When a robot's waist overruns its range, a steel finger on the turning part hits a pin in the cast iron base. Design that pin as the piece we sacrifice.

Measure up from the mouth of its socket. The socket is 55 mm deep and will be bored to suit you; an M8 set screw from the side holds the pin. The finger passes at 51 to 69 mm, 190 mm from the turning axis, and everything above 69 mm is moving. A 24 mm long rubber sleeve goes over the pin's upper end, where the finger strikes.

The crash brings about 900 J. The drive alone can push with 12.6 kN and must never bend the pin. The iron round the socket should not see more than 45 kN. A fitter swaps the pin on site, with the arm turned to the middle of its range, where there is room to draw the pin out upward. We need 300 a year for new arms, plus spares.

The pin should bend a long way without breaking, so it is structural steel S355, turned from bar and left soft.

The finger and sleeve overlap about 58 mm above the socket. At 27.96 mm diameter the pin first yields at 345 × π × 27.96³ / 32 / 58 = 12.8 kN, barely above the drive's 12.6 kN, so the drive's full push is to be tested. A 25 mm pin would first yield at 9.1 kN, so the drive could leave it slightly bent. The whole section yields at about 22 kN.

As the steel hardens I expect some 30 kN, under the iron's limit. Then 900 J takes about 30 mm, or 9° of swing, if the drive is off. If it keeps pushing with 12.6 kN, only 17.4 kN is left to stop the arm, and that takes about 52 mm, or 16°. The pin then leans so far that the finger may ride over it. Both cases are still to be tested.

The pin is 120 mm long: 55 in the socket and 65 above, 4 mm below the moving part. It has one plain diameter, with 0.04 mm of play in a 28 mm bore, and 1 mm chamfers so that it slides in by hand.

The model, in build123d:

```python
"""Bending pin."""

import math
from collections import namedtuple
from build123d import *

SLIP = 0.04
FLAT = 0.4  # how deep a shaft is ground off for a set screw
Holes = namedtuple("Holes", "name face spots d depth kind sink pitch point", defaults=("drill", None, 0, 140))
Funnel = namedtuple("Funnel", "name face d depth size")
Turned = namedtuple("Turned", "start outside inside edge grooves flats", defaults=((), 0.5, (), ()))


def half_section(points):
    """The face to revolve about Z, from (diameter, z) corners."""
    points = [p for k, p in enumerate(points) if math.dist(p, points[k - 1]) > 1e-6]
    return Face(Wire.make_polygon([(d / 2, 0, z) for d, z in points]))


def outline(start, steps, chamfer_size, sign=1):
    """The (diameter, z) corners of an outside (sign 1) or a bore (sign -1), with every sharp edge chamfered."""
    points, z = [], start
    for k, (*sizes, end) in enumerate(steps):
        first, last = sizes[0], sizes[-1]
        plain = len(sizes) == 1 and first > 0
        before = steps[k - 1][-2] if k else first - sign * 99
        after = steps[k + 1][0] if k + 1 < len(steps) else last - sign * 99
        edge = min(chamfer_size, (end - z) / 3)
        low, high = (min(edge, sign * (first - other) / 2) if plain else 0 for other in (before, after))
        points += [(first - 2 * sign * low, z), (first, z + max(low, edge))] if low > 0 else [(first, z)]
        points += [(last, end - max(high, edge)), (last - 2 * sign * high, end)] if high > 0 else [(last, end)]
        z = end
    return [p for k, p in enumerate(points) if not k or math.dist(p, points[k - 1]) > 1e-6]


def turn(shape):
    """Adds a turned body to the part being built."""
    bore = outline(shape.start, shape.inside or [(0, shape.outside[-1][-1])], shape.edge, -1)
    revolve(half_section(outline(shape.start, shape.outside, shape.edge) + bore[::-1]), Axis.Z)
    for d, low, high in shape.grooves:
        revolve(half_section([(d, low), (d + 20, low), (d + 20, high), (d, high)]), Axis.Z, mode=Mode.SUBTRACT)
    for d, low, high in shape.flats:
        with Locations((d / 2 - FLAT, 0, low)):
            Box(1, d, high - low, align=(Align.MIN, Align.CENTER, Align.MIN), mode=Mode.SUBTRACT)


def oblong(face, w, h, r):
    """A rectangle with round corners on a plane; a circle or a slot where the corners take all."""
    with BuildSketch() as shape:
        if w == h == 2 * r:
            Circle(r)
        elif h == 2 * r:
            SlotOverall(w, h)
        elif r:
            RectangleRounded(w, h, r)
        else:
            Rectangle(w, h)
    return face * shape.face()


def drilled_depth(holes):
    """How deep the drill's full diameter goes."""
    return holes.depth + {"drill": 0, "tap": 2.5 * holes.pitch, "ream": 1.5}[holes.kind]


def drill_size(holes):
    return round({"drill": holes.d, "tap": holes.d - holes.pitch, "ream": holes.d - 0.2}[holes.kind] * 20) / 20


def machine(cuts):
    """Cuts recesses and holes out of the part being built."""
    for cut in cuts:
        if isinstance(cut, Holes):
            drill, deep = drill_size(cut), drilled_depth(cut)
            mouth = [(cut.sink[0], 0), (cut.sink[0], -cut.sink[1]), (cut.d, -cut.sink[1])] if cut.sink else [(cut.d, 0)]
            point = (0, -deep - drill / 2 / math.tan(math.radians(cut.point / 2)))
            tool = Solid.revolve(half_section([(0, 0), *mouth, (cut.d, -cut.depth), (drill, -cut.depth), (drill, -deep), point]), 360, Axis.Z)
            add([cut.face * Pos(*spot) * tool for spot in cut.spots], mode=Mode.SUBTRACT)
        elif isinstance(cut, Funnel):
            add(spun(cut.face, [(cut.d + 2 * cut.size + 1, -cut.depth - 0.5), (cut.d - 2, cut.size + 1 - cut.depth)]), mode=Mode.SUBTRACT)
        elif cut.lead:
            bore = [(0, 0), (cut.w + 2 * cut.lead, 0), (cut.w, -cut.lead), (cut.w, -cut.depth), (0, -cut.depth)]
            add(cut.face * Solid.revolve(half_section(bore), 360, Axis.Z), mode=Mode.SUBTRACT)
        else:
            add(Solid.extrude(oblong(cut.face, cut.w, cut.h, cut.r), cut.face.z_dir * -cut.depth), mode=Mode.SUBTRACT)


def cuts_of(table):
    return [cut for cuts in table.values() for cut in cuts]


def spun(face, points):
    """A body of revolution about a plane's normal, from (diameter, z) corners between two points on the axis."""
    return face * Solid.revolve(half_section([(0, points[0][1]), *points, (0, points[-1][1])]), 360, Axis.Z)


BENDING_PIN = 28
BENDING_PIN_SUNK = 55
BENDING_PIN_FREE = 65
BENDING_PIN_SHAPE = Turned(-BENDING_PIN_SUNK, [(BENDING_PIN - SLIP, BENDING_PIN_FREE)], edge=1)
shape = BENDING_PIN_SHAPE
cuts = None

with BuildPart() as piece:
    turn(shape)
    machine(cuts_of(cuts or {}))

result = piece.part
```
